A gas density gauge of about 1 kg sits in a 101 mm hole in the front wall of an outdoor breaker's beam, and must be held there against rain with its whole glass in view. On the hole's axis, the gauge has a flange 108 mm across and 3 mm thick and a glass of 94 mm; the flange lies on a gasket of 100 mm bore and 132 mm outside, which is to be squeezed from 3 to 2.5 mm. The wall behind is 6 mm thick and has four M5 threads on a 120 mm circle, at top, bottom and both sides; 300 gauges are fitted a year.

One ring can hold the gauge and press its gasket. I turn it from stainless 304 hollow bar, as it faces the rain, and drill it on the mill.

The back has a rebate of 109 mm, 3 mm deep, for the 108 mm flange. Since rebate and flange are equally deep, ring and flange land on the gasket in one plane and squeeze it alike. So the gasket seals the gauge, the ring and the screws at once.

In front of the flange 3 mm of metal remain, with a bore of 96 mm. That grips the flange by 6 mm all round and leaves the 94 mm glass uncovered. The bore's front edge has a 2 mm chamfer.

The outside matches the gasket's 132 mm. Four 5.5 mm holes on the 120 mm circle then lie outside the rebate, with 2.75 mm of metal between.

The part in OpenSCAD (millimetres):

```openscad
// Gauge bezel.

$fn = 192;

CLEAR_5 = 5.5;
GAUGE_D = 100;
BEZEL_D = 132;
BEZEL_T = 6;
BEZEL_SCREWS_D = 120;
BEZEL_SCREWS = 4;

bore = GAUGE_D / 2 - 2;
rebate = GAUGE_D / 2 + 4.5;
corner = 1;
eps = 0.01;

// Half section of (radius, z)
module section() {
    polygon(concat(
        [[rebate, 0], [BEZEL_D / 2, 0]],
        [for (a = [0 : 7.5 : 90])
            [BEZEL_D / 2 - corner + corner * cos(a), BEZEL_T - corner + corner * sin(a)]],
        [[bore + 2, BEZEL_T], [bore, BEZEL_T - 2], [bore, 3], [rebate, 3]]
    ));
}

module screw_holes() {
    for (k = [0 : BEZEL_SCREWS - 1])
        rotate([0, 0, 360 * k / BEZEL_SCREWS])
            translate([BEZEL_SCREWS_D / 2, 0, -eps])
                cylinder(d = CLEAR_5, h = BEZEL_T + 2 * eps);
}

module bezel() {
    difference() {
        rotate_extrude() section();
        screw_holes();
    }
}

bezel();
```
